- Lower housing of a countertop grill; carries everything and guards the 230 V wiring. 100,000 a year.
- Datum: worktop under the cooking square's centre; y rearward, z up, mm.
- Top frame: 233 square, seam z 60.5, lip 227.6 square, 2.5 deep. Its finger recesses, centred on y 0, take the seam down to z 47 in both side walls, 67 wide there and 76 at z 60.5. At the rear its hinge deck and lid release take the seam down to z 52, from x −85 to 50. Its hinge deck: underside z 52, eave 93.8 wide inside, to y 154.4.
- Four posts at (±90, ±90), feet z 13.4, bores 7.8; a 3.5 screw rises through each. 15 N each, 110 °C.
- Spill outlets 7 × 30 at (±82.3, 0), z 20.
- Control bar: underside z 16, slots 6.4 wide at (±45, −70), stroke 45; knob stem 9.5 × 4, z 37.5.
- Drip tray: 43.8 wide, from y 129.5, leaves rearward.
- Terminal block: screws (±5, 113), z 11.5.
- Openings: cord bushing 12 × 10.8, rear, x 31, z 34; switch 19.2 × 13, left, y −48, z 17; lenses 2.8 × 7.3, front, x 52 and 64.5, z 41.5.
- Six 16 mm feet.

So many seats and openings in one housing call for injection moulding. I choose PBT-GF30 V0, since it holds live parts and bears the 110 °C at the posts. The wall is 2.2 mm with 2 degrees of draft. Slides form the front, rear and left openings, the sprue enters the floor, and the outside is painted.

Each post stands on a seat 12.8 mm across, with a tapered spigot that enters its bore. Below, a tunnel takes the screw's head and leaves 2.5 mm of plastic under the clamp.

The spill tubes end 5.5 mm below the outlets, so the hot sheet never touches them, and they carry liquid through the floor past the wires. Walls close the tray's bay off in the same way.

The knob's slot is 54.5 mm wide: 45 mm of stroke plus the 9.5 mm stem, so its ends are the stops. A rail behind the front wall takes a pull on the knob.

CAD program (CadQuery, mm):

```python
"""Base shell."""

from math import radians, tan
import cadquery as cq

DRAFT = 2
CORNER = 77  # centre of all the concentric corners, in x and y
PILOT = {2.2: 1.8, 2.9: 2.4, 3.5: 2.9}  # floor of the cored hole for each tapping screw
RIM_Z = 74
BASE_HALF, BASE_WALL, BASE_FILLET, BOTTOM_Z = 116.5, 2.2, 21, 7.5
SEAM_Z, SEAM_GAP = 60.5, 0.2
FLOOR_Z = BOTTOM_Z + BASE_WALL
SLOT_Z, SLOT_H, STROKE = 37.5, 5, 45
SCALE_Z, MARKS, MARK_DEPTH = 50.5, 4, 0.3
LENS_XS, LENS_Z, LENS_W, LENS_H = (52, 64.5), 41.5, 3, 7.5
PEDESTAL_HALF, PEDESTAL_END, PEDESTAL_R, PEDESTAL_DRAFT = 46.5, 154, 8, 3  # carries the hinge
POST_AT, POST_D, POST_SEAT, SPIGOT_D, SPIGOT_H = 90, 12, 2.5, 7, 2.4  # the spigots locate the posts
POST_H = 19  # phenolic posts keep the hot reflector off the shell
FOOT_D, FOOT_H = 16, 8
FEET = [(s * x, y) for s in (-1, 1) for x, y in ((68, -66), (68, 66), (30, 137))]
VENTS, VENT_PITCH, VENT_Y = 13, 8, 25
INLET_X, INLET_Z = 31, 34  # under a knuckle, beside the drip tray
ROCKER_Y, ROCKER_Z, ROCKER_PANEL = -48, 17, 32  # in the left wall
STRIP_Y, STRIP_Z, STRIP_PITCH = 113, 11.5, 10  # low over the cool floor, for the cord's sake
STRIP_PILOT, STRIP_BOSS_Z = 7.2, 3  # its blind bosses go on under the floor
GATE_Y, GATE_D = -20, 10  # the sprue is cut off at a cored pad, level with those bosses
BAY_HALF, BAY_Y, SILL_HALF, SILL_END = 22.2, 129.5, 19, 163  # for the drip tray
WELL_Z = 33
RECESS_HALF, RECESS_Z, RECESS_SLOPE, RECESS_BAND = 27, 56, 20, 9
DECK_Z = 54.5
DECK_T = 2.5
EAVE = 2.5
DECK_HALF = PEDESTAL_HALF + EAVE
HINGE_Y = 141
WING_END = 84.5
TRAY_T = 0.61
OUTLET_X, OUTLET_W, OUTLET_L = 82.3, 7, 30  # the gutter drains through the floor
DRAIN_TUBE_H = 5
POST_Z = WELL_Z - TRAY_T - POST_H
SLIDER_Y, SLIDER_Z, SLIDER_W, SLIDER_L, SLIDER_T = -70, 16, 18, 150, 2.2
GUIDE_SPAN, GUIDE_D, GUIDE_PLAY = 90, 6.2, 0.3
ARM_Y = -104
STEM_W = 9.5

POSTS = [(x, y) for x in (-POST_AT, POST_AT) for y in (-POST_AT, POST_AT)]
GUIDES = [(-GUIDE_SPAN / 2, SLIDER_Y), (GUIDE_SPAN / 2, SLIDER_Y)]
STRIP = [(-STRIP_PITCH / 2, STRIP_Y), (STRIP_PITCH / 2, STRIP_Y)]
GATE = [(0, GATE_Y)]


def slope(angle):
    return tan(radians(angle))


def block(w, l, z0, z1, r=0, at=(0, 0), draft=DRAFT):
    """A w x l block at z0 that narrows by its draft toward z1."""
    outline = cq.Sketch().rect(w, l)
    if r:
        outline = outline.vertices().fillet(r)
    body = cq.Workplane("XY").placeSketch(outline).extrude(abs(z1 - z0), taper=draft)
    if z1 < z0:
        body = body.mirror("XY")
    return body.translate((at[0], at[1], z0))


def span(x0, x1, y0, y1, z0, z1, r=0, draft=DRAFT):
    return block(x1 - x0, y1 - y0, z0, z1, r, ((x0 + x1) / 2, (y0 + y1) / 2), draft)


def square(half, z0, z1, edge):
    """The grill's rounded square, with its lower edge rounded."""
    return block(2 * half, 2 * half, z0, z1, half - CORNER).faces("<Z").edges().fillet(edge)


def pegs(points, d, z0, z1, draft=DRAFT):
    """Bosses or core pins, d across at their tips z1."""
    root = d / 2 + abs(z1 - z0) * slope(draft)
    cone = cq.Solid.makeCone(root, d / 2, abs(z1 - z0), cq.Vector(0, 0, z0), cq.Vector(0, 0, z1 - z0))
    return cq.Workplane("XY").pushPoints(points).eachpoint(lambda loc: cone.moved(loc))


def front_y(z):
    return (SEAM_Z - z) * slope(DRAFT) - BASE_HALF


ROCKER = cq.Plane(origin=(front_y(ROCKER_Z), ROCKER_Y, ROCKER_Z), xDir=(0, -1, 0), normal=(-1, 0, -slope(DRAFT)))


def recess(band):
    """The finger recesses on both sides, widened by the frame's band."""
    z, top = RECESS_Z - band, RIM_Z
    half = RECESS_HALF + band * slope(45 - RECESS_SLOPE / 2)
    wide = half + (top - z) * slope(RECESS_SLOPE)
    body = (
        cq.Workplane("YZ")
        .polyline([(-half, z), (half, z), (wide, top), (-wide, top)])
        .close()
        .extrude(2 * BASE_HALF, both=True)
    )
    return body.edges("|X").edges("<Z").fillet(3 + 0.6 * band)


def rear_step(z, gap=0):
    """Where the seam steps down to the pedestal, and on its left to the release."""
    out = gap + (RIM_Z - DECK_Z) * slope(PEDESTAL_DRAFT) + 1
    return span(-WING_END - out, DECK_HALF + out, CORNER, 2 * PEDESTAL_END, RIM_Z, z, draft=PEDESTAL_DRAFT)


def pedestal(wall):
    body = span(
        wall - PEDESTAL_HALF, PEDESTAL_HALF - wall, CORNER - 20, PEDESTAL_END - wall,
        DECK_Z, BOTTOM_Z + wall, PEDESTAL_R - wall, PEDESTAL_DRAFT,
    )
    return body.faces("<Z").edges().fillet(5 - wall)


def rocker_panel(wall):
    """Here the left wall runs straight down to the floor."""
    half = ROCKER_PANEL / 2 - wall + (SEAM_Z - ROCKER_Z) * slope(DRAFT)
    body = span(wall - BASE_HALF, -CORNER, ROCKER_Y - half, ROCKER_Y + half, SEAM_Z, BOTTOM_Z + wall)
    return body if wall else body.faces("<Z").edges().fillet(1.5)


def base_body(wall):
    body = square(BASE_HALF - wall, SEAM_Z, BOTTOM_Z + wall, BASE_FILLET - wall)
    return body.union(pedestal(wall)).union(rocker_panel(wall))


def drains(wall):
    """The tubes under the reflector's outlets, or their bores."""
    w, l, top = OUTLET_W + 3 + 2 * wall, OUTLET_L + 3 + 2 * wall, FLOOR_Z + DRAIN_TUBE_H
    z0, z1 = (FLOOR_Z, top) if wall else (top, BOTTOM_Z)
    return block(w, l, z0, z1, w / 2 - 0.5, (OUTLET_X, 0), 1).mirror("YZ", union=True)


def tray_bay(wall):
    """The walls that shut the drip tray's bay off from the wires, or the bay itself, open to the rear."""
    half, top = BAY_HALF + wall, DECK_Z - DECK_T - SEAM_GAP
    z0, z1 = (FLOOR_Z, top) if wall else (top, FLOOR_Z)
    return span(-half, half, BAY_Y - wall, 2 * PEDESTAL_END, z0, z1, 1.5 + wall, 0.6)


shell = (
    base_body(0)
    .cut(base_body(BASE_WALL))
    .cut(block(4 * BASE_HALF, 4 * BASE_HALF, SEAM_Z - SEAM_GAP, 2 * RIM_Z, draft=0))
    .cut(recess(RECESS_BAND + SEAM_GAP))
    .cut(rear_step(DECK_Z - DECK_T - SEAM_GAP, SEAM_GAP))
)

# the posts' seats
shell = shell.union(pegs(POSTS, POST_D + 0.8, FLOOR_Z, POST_Z, 1))
shell = shell.union(pegs(POSTS, SPIGOT_D, POST_Z, POST_Z + SPIGOT_H, 6))
shell = shell.union(drains(1.6))

# bay and sill
shell = shell.union(tray_bay(BASE_WALL).intersect(pedestal(1)))
shell = shell.union(span(-SILL_HALF, SILL_HALF, HINGE_Y, SILL_END, FLOOR_Z, BOTTOM_Z, 4))

# a hood that keeps spills off the switch
hood = cq.Workplane(ROCKER).workplane(offset=-1).center(0, 10.3).box(26, 1.6, 4, centered=(True, True, False))
shell = shell.union(hood)

# the post tunnels, the drains' bores and the bay
shell = (
    shell.cut(pegs(POSTS, 7.2, BOTTOM_Z - 1, POST_Z - POST_SEAT, 1))
    .cut(pegs(POSTS, 4.4, POST_Z - POST_SEAT, POST_Z + SPIGOT_H, 1))
    .cut(drains(0))
    .cut(tray_bay(0))
)

# the slider's guide posts
guide_z = SLIDER_Z + SLIDER_T + GUIDE_PLAY
shell = shell.union(pegs(GUIDES, GUIDE_D - 0.1, FLOOR_Z, guide_z, 1))
for guide in GUIDES:
    shell = shell.union(block(1.7, SLIDER_W, FLOOR_Z, SLIDER_Z, at=guide, draft=1))
shell = shell.cut(pegs(GUIDES, PILOT[2.9], guide_z, FLOOR_Z - 0.5, 0.5))

rail, fence = ARM_Y - SLIDER_T - 0.5, (SLIDER_L + STROKE) / 2 + 2.5
inside = base_body(1)
# takes a pull on the knob, as the frame takes a push
shell = shell.union(span(-30, 30, rail - 2.2, rail, FLOOR_Z, WELL_Z - 1, draft=0.7).intersect(inside))
# keeps the lamps' wires off the slider
shell = shell.union(
    span(fence, fence + 2, SLIDER_Y - 11, SLIDER_Y + 13, FLOOR_Z, WELL_Z - 7, draft=0.7).intersect(inside)
)

# for the terminal strip
shell = shell.union(pegs(STRIP, 5, FLOOR_Z, STRIP_Z, 1)).union(pegs(STRIP, 5, BOTTOM_Z, STRIP_BOSS_Z, 1))
shell = shell.union(pegs(GATE, GATE_D, BOTTOM_Z, STRIP_BOSS_Z))

# the pilots for the terminal strip, and the hollow of the sprue's pad
shell = shell.cut(pegs(STRIP, PILOT[2.2], STRIP_Z, STRIP_Z - STRIP_PILOT, 0.5))
shell = shell.cut(pegs(GATE, GATE_D - 2 * BASE_WALL, FLOOR_Z, STRIP_BOSS_Z + BASE_WALL))

feet = cq.Workplane("XY", origin=(0, 0, FOOT_H - 2)).pushPoints(FEET).circle(FOOT_D / 2 + 0.3).extrude(2)
vents = (
    cq.Workplane("XY", origin=(0, VENT_Y, BOTTOM_Z))
    .rarray(VENT_PITCH, 40, VENTS, 2)
    .slot2D(30, 3, 90)
    .extrude(BASE_WALL)
)
shell = shell.cut(feet).cut(vents)

slot = (
    cq.Workplane("XZ", origin=(0, -BASE_HALF, SLOT_Z))
    .rect(STROKE + STEM_W, SLOT_H)
    .extrude(-2 * BASE_WALL)
    .edges("|Y")
    .fillet(1)
)
lenses = (
    cq.Workplane("XZ", origin=(0, -BASE_HALF, LENS_Z))
    .pushPoints([(x, 0) for x in LENS_XS])
    .slot2D(LENS_H, LENS_W, 90)
    .extrude(-2 * BASE_WALL)
)
shell = shell.cut(slot).cut(lenses)

# off, low, medium, high
step = STROKE / (MARKS - 1)
scale_origin = (0, front_y(SCALE_Z) + MARK_DEPTH, SCALE_Z)
marks = cq.Workplane("XZ", origin=scale_origin).rarray(step, 1, MARKS, 1).rect(1, 4).extrude(1)
dots = (
    cq.Workplane("XZ", origin=scale_origin)
    .pushPoints([((i - (MARKS - 2) / 2) * step + 1.6 * j, 0) for i in range(MARKS - 1) for j in range(-2, 3)])
    .circle(0.4)
    .extrude(1)
)
shell = shell.cut(marks).cut(dots)

# strain relief bushing, 12 x 10.8
inlet_origin = (INLET_X, PEDESTAL_END, INLET_Z)
flats = cq.Workplane("XZ", origin=inlet_origin).rect(20, 10.8).extrude(5)
inlet = cq.Workplane("XZ", origin=inlet_origin).circle(6).extrude(5).intersect(flats)
shell = shell.cut(inlet)

# rocker switch, 19.2 x 13
rocker = cq.Workplane("YZ", origin=(-BASE_HALF, ROCKER_Y, ROCKER_Z)).rect(19.4, 13.1).extrude(5)
shell = shell.cut(rocker)

result = shell
```
